The foot of our innermost mast stage bends too much and needs stiffening. The foot is a 25 mm plate, only 35 mm wide between the rails. The lift ram presses down on its middle with 15 kN, and chains pull up with 8 kN each at x = ±165. While the mast is down, this stage rests by its head on the next one; the chains may then be slack, and the rails alone hold the foot against the ram.

Heights count from the foot's top, depth from the plane of the rails' rear flanges, which span x = 184 to 224 on each side. The stiffener stands on the foot against that plane. The chain anchors leave 9 mm of depth there. The ram's hose elbow, 22 mm in diameter, has to pass through at x = -48, height 30, running 42° off square. The fork cable's clamp needs an M5 fixing at x = -118.5, height 76, and a flat backing up to height 96. One per truck, 200 a year.

Only 9 mm of depth is free, so stiffness has to come from height: an upright plate 8 mm thick and 110 mm tall, welded along the foot and to both flanges. It is 436 mm long and stops 6 mm short of the rails' outer faces, which leaves a ledge for the weld.

The elbow gets a rounded slot 56 by 34 mm. At 42° a 22 mm pipe takes about 37 mm of width through this thickness, so there is some 10 mm to spare on each side and 6 above and below. The slot lies close to the highest bending, which comes when the rails alone hold the foot. The lever runs from the middle of a flange, x = 204, to the middle of half the ram's 80 mm base, x = 20: 7.5 kN × 184 mm = 1.38 kN·m. There the plate sees about 148 MPa even if it carries everything without the foot's help, well under the 355 MPa at which S355 yields.

The height also backs the cable clamp fully, and its M5 hole is tapped straight into the plate. S355, laser-cut, coated after welding.

The part in build123d (millimetres):

```python
"""Inner foot tie. x counts from the truck's middle and y from the floor: the foot's top is at y = 210. The face at z = 0 lies against the rails' flanges."""

import math
from build123d import *

CHANNEL_D = 100
STAGE_STEP = 44
MAST_Y = 600
OUTER_X = 312  # outside of the web
MIDDLE_X, INNER_X, CARRIAGE_X = (OUTER_X - STAGE_STEP * k for k in (1, 2, 3))
MAST_BACK = MAST_Y - CHANNEL_D / 2
FOOT_T = 25
INNER_TIE_T = 8
FOOT_TIE_H = 110
FREE_LIFT = 1450
INNER_FOOT_Z = 185
CHAIN_X = 165
CHAIN_GROOVE = 16
CABLE_GROOVE = 40
SHEAVE_D = 88
CROSSHEAD_Z = 1165
CROSSHEAD_HALF = 55
CROSSHEAD_H = 100
KEEPER_R = SHEAVE_D / 2 + 3
FREE_CHAIN_X, HEAD_CABLE_X = CROSSHEAD_HALF + 1 + CHAIN_GROOVE, CHAIN_X + CHAIN_GROOVE - CABLE_GROOVE
FORK_CABLE_X = FREE_CHAIN_X + CABLE_GROOVE - CHAIN_GROOVE
MOVING_RUN = (-66, 526)
FREE_RAM_Y = 600
BASE_H = 45
BASE_SPIGOT = 8
PORT_Z = 30
THREAD_H = 25
GLAND_HEAD = 20
GLAND_NOSE = 26
PISTON_H = 22
CROSSHEAD_SOCKET = 35
GLAND_H = GLAND_NOSE + THREAD_H + GLAND_HEAD
FREE_RAM = dict(rod=60, bore=70, port=18, way=10, foot=INNER_FOOT_Z + FOOT_T, tip=CROSSHEAD_Z + KEEPER_R - CROSSHEAD_H + CROSSHEAD_SOCKET, stroke=FREE_LIFT / 2)
FREE_RAM["top"] = FREE_RAM["foot"] + BASE_H + BASE_SPIGOT + PISTON_H + FREE_RAM["stroke"] + GLAND_H
PITCHES = {3: 0.5, 4: 0.7, 5: 0.8, 6: 1, 8: 1.25, 10: 1.5, 12: 1.75, 16: 2}  # ISO 261 coarse
Z = Vector(0, 0, 1)
CUT = Mode.SUBTRACT


def rectangle(u0, u1, v0, v1, r=0):
    return [(u0, v0, r), (u1, v0, r), (u1, v1, r), (u0, v1, r)]


def slot(w, h, centre=(0, 0)):
    return rectangle(centre[0] - w / 2, centre[0] + w / 2, centre[1] - h / 2, centre[1] + h / 2, min(w, h) / 2 - 1)


def outline(corners):
    """A face from corners (u, v) or (u, v, radius). (u, v, None) is no corner: the way to the next one is an arc through this point."""
    points, marks = [Vector(c[0], c[1]) for c in corners], []
    for k, (p, corner) in enumerate(zip(points, corners)):
        r = corner[2] if len(corner) > 2 else 0
        if not r:
            marks.append((p, r is None))
            continue
        a, b = (points[k - 1] - p).normalized(), (points[(k + 1) % len(points)] - p).normalized()
        half = math.acos(a.dot(b)) / 2
        marks += [(p + a * (r / math.tan(half)), False), (p + (a + b).normalized() * (r / math.sin(half) - r), True), (p + b * (r / math.tan(half)), False)]
    edges = []
    for k, (p, middle) in enumerate(marks):
        q, curved = marks[(k + 1) % len(marks)]
        if middle:
            edges.append(Edge.make_three_point_arc(marks[k - 1][0], p, q))
        elif not curved and (q - p).length > 1e-6:
            edges.append(Edge.make_line(p, q))
    return Face(Wire(edges))


def prism(corners, depth, plane=Plane.XY, mode=Mode.ADD):
    extrude(plane * outline(corners), depth, dir=plane.z_dir, mode=mode)


def turned(profile, start=(0, 0, 0), way=Z, mode=Mode.ADD):
    """Revolves corners (diameter, height) or (diameter, height, radius) about the line from start along way."""
    section = Plane.XZ * outline([(p[0] / 2, *p[1:]) for p in profile])
    add(Plane(start, z_dir=way) * Solid.revolve(section, 360, Axis.Z), mode=mode)


def on_top(spots, z):
    return [(*p, z) for p in spots]


JIG = []  # the holes that the pieces built so far take in the drill jig


def drilled(d, spots, way, depth, tap=False, ream=False, blind=False, sink=0, pitch=None):
    """Holes from spots along way. depth is that of the thread, or of the full diameter; sink is a countersink's mouth."""
    pitch = pitch or PITCHES.get(d, 0)
    core = round(d - pitch + 0.01, 1) if tap else d
    deep = depth + 3 * pitch * (tap and blind)
    profile = [(0, 0), *([(sink, 0), (d, (sink - d) / 2)] if sink else [(d, 0)]), (d, depth)]
    profile += [(core, depth), (core, deep)] * (tap and blind) + [(0, deep + 0.3 * core * blind)]
    for spot in spots:
        turned(profile, spot, way, CUT)
        JIG.append(dict(at=Vector(spot), way=Vector(way), d=d, core=core, depth=depth, deep=deep, tap=tap, ream=ream, blind=blind, sink=sink, pitch=pitch))


def holes(d, spots, t, **how):
    """Drilled holes through a plate that lies on z = 0."""
    drilled(d, on_top(spots, t), -Z, t, **how)


CABLE_CLAMP_AT, CABLE_CLAMP_DROP = (-(HEAD_CABLE_X + FORK_CABLE_X) / 2, INNER_FOOT_Z + FOOT_T + FOOT_TIE_H - 20), 14

foot, crossing = FREE_RAM["foot"], MOVING_RUN[0] * (MAST_BACK - INNER_TIE_T / 2 - FREE_RAM_Y) / (MOVING_RUN[1] - FREE_RAM_Y)
with BuildPart() as plate:
    prism(rectangle(6 - INNER_X, INNER_X - 6, foot, foot + FOOT_TIE_H), INNER_TIE_T)
    prism(slot(56, 34, (crossing, foot + PORT_Z)), INNER_TIE_T, mode=CUT)  # the free ram's elbow reaches through
    holes(5, [(CABLE_CLAMP_AT[0], CABLE_CLAMP_AT[1] - CABLE_CLAMP_DROP)], INNER_TIE_T, tap=True)

result = plate.part
```
